- A pair of these sits on the upper end of a rock breaker's dipper and holds two hydraulic cylinders.
- Coordinates in mm from the dipper's pivot, x toward the boom and y up, with the dipper hanging.
- Pins of 55 mm: the dipper's cylinder at (−230, 370), the hammer's tilt cylinder at (−355, 10). Both eyes are 70 mm wide and turn between the pair.
- The dipper's box has a heel at about (−305, 280). From there its top face runs toward the boom and then falls at 45°. Its outer face runs down, through (−267, 0).
- M12 bolts lock the pins' flags at (−299, 330) and (−341, 89), and reach 18 mm into the part.
- Peak forces on the pair are 196 kN and 125 kN.
- 120 a year, outdoors.

Both cylinders need lugs on the same heel, one above it and one outside. Joining them in one plate lets their forces meet in the plate itself, and one profile replaces two. It wraps the heel and is welded to the top and outer faces.

The plate is 25 mm S355, laser-cut. Half of 196 kN on a 55 mm pin is 98,000 / (55 × 25) = 71 MPa. Heads of 55 and 50 mm radius leave 27.5 and 22.5 mm of steel round the bores.

The inner edge copies the box, so the seam is long. Both bores are bored and reamed in line across the pair after welding, since the seam pulls the plates. The program draws them at their finished 55 mm; the laser cuts them at 52 mm, to leave steel for this. Two tapped M12 holes take the flags' bolts, and 25 mm is deeper than they reach.

CAD program (CadQuery, mm):

```python
"""Tail plate."""

import math
import cadquery as cq

PLATE = 25  # thickness
PIN = 55
FLAG_ARM = 80
DIPPER_L = 1460
CROWD_EYE = (-230, 370)
TILT_BASE = (-355, 10)
DIPPER_FLANGE_T = 10
NOSE_BOSS_D = 100
DIPPER_SHOULDER, DIPPER_CROWN, DIPPER_HEEL, DIPPER_BEND_R = (65, 55), (-162, 282), (-295, 270), 30
TAIL_R, TAIL_CORNER = 55, (-362, 245, 20)


def polar(r, angle, centre=(0, 0)):
    return centre[0] + r * math.cos(math.radians(angle)), centre[1] + r * math.sin(math.radians(angle))


def heading(a, b):
    return math.degrees(math.atan2(b[1] - a[1], b[0] - a[0]))


def turn_at(a, b, c):
    """Degrees that a path turns to the left at b."""
    return (heading(b, c) - heading(a, b) + 180) % 360 - 180


def radius_of(point):
    return point[2] if len(point) > 2 else 0


def joined(arcs):
    """A closed profile from (start, middle, end) arcs, with straight lines between them."""
    last = arcs[0][0]
    profile = cq.Workplane("XY").moveTo(*last)
    for a, m, b in arcs:
        if math.dist(last, a) > 1e-6:
            profile = profile.lineTo(*a)
        if math.dist(a, b) > 1e-6:
            profile = profile.threePointArc(m, b)
        last = b
    return profile.close()


def outline(points):
    """A polygon of (x, y) or (x, y, corner radius)."""
    arcs = []
    for a, b, c in zip(points[-1:] + points[:-1], points, points[1:] + points[:1]):
        turn, r, way = turn_at(a, b, c), radius_of(b), heading(a, b)
        reach, side = r * math.tan(math.radians(abs(turn) / 2)), math.copysign(90, turn)
        start = polar(-reach, way, b)
        arcs.append((start, polar(r, way - side + turn / 2, polar(r, way + side, start)), polar(reach, way + turn, b)))
    return joined(arcs)


def belt(circles):
    """The outline drawn anticlockwise round circles (x, y, r); a negative r is hollow."""
    ways = [heading(a, b) - math.degrees(math.asin((radius_of(b) - radius_of(a)) / math.dist(a[:2], b[:2]))) for a, b in zip(circles, circles[1:] + circles[:1])]
    arcs = []
    for c, came, goes in zip(circles, ways[-1:] + ways[:-1], ways):
        r = radius_of(c)
        turn = (goes - came) % 360 if r >= 0 else -((came - goes) % 360)
        arcs.append(tuple(polar(r, came - 90 + f * turn, c) for f in (0, 0.5, 1)))
    return joined(arcs)


def beside(path, t):
    """An open path, moved t to its left."""
    moved = [polar(t, heading(*path[:2]) + 90, path[0])]
    for a, b, c in zip(path, path[1:], path[2:]):
        turn = turn_at(a, b, c)
        moved.append((*polar(t / math.cos(math.radians(turn / 2)), heading(a, b) + 90 + turn / 2, b), radius_of(b) and radius_of(b) - math.copysign(1, turn) * t))
    return moved + [polar(t, heading(*path[-2:]) + 90, path[-1])]


def nose_tangent(point, side):
    """Where a line from a point touches the dipper's nose boss."""
    nose = (0, -DIPPER_L)
    return polar(NOSE_BOSS_D / 2, heading(nose, point) - side * math.degrees(math.acos(NOSE_BOSS_D / 2 / math.dist(nose, point))), nose)


DIPPER_INNER = [DIPPER_HEEL, (*DIPPER_CROWN, DIPPER_BEND_R), (*DIPPER_SHOULDER, DIPPER_BEND_R), nose_tangent(DIPPER_SHOULDER, 1)]
DIPPER_OUTER = [nose_tangent(DIPPER_HEEL, -1), DIPPER_HEEL]
FLAG_WAY = {"crowd rod": -150, "tilt base": 80}


def flag_hole(name, at):
    return polar(FLAG_ARM, FLAG_WAY[name], at)


def dipper_envelope():
    path = beside(DIPPER_OUTER[:1] + DIPPER_INNER, DIPPER_FLANGE_T)
    return outline(path)


blank = belt([(*CROWD_EYE, TAIL_R), TAIL_CORNER, (*TILT_BASE, TAIL_R - 5), (-225, -95), (-15, 120)])

result = (
    blank.extrude(PLATE)
    .cut(dipper_envelope().extrude(PLATE))
    .pushPoints([CROWD_EYE, TILT_BASE])
    .circle(PIN / 2)
    .cutBlind(PLATE)
    .pushPoints([flag_hole("crowd rod", CROWD_EYE), flag_hole("tilt base", TILT_BASE)])
    .circle(12 / 2)
    .cutBlind(PLATE)
)
```
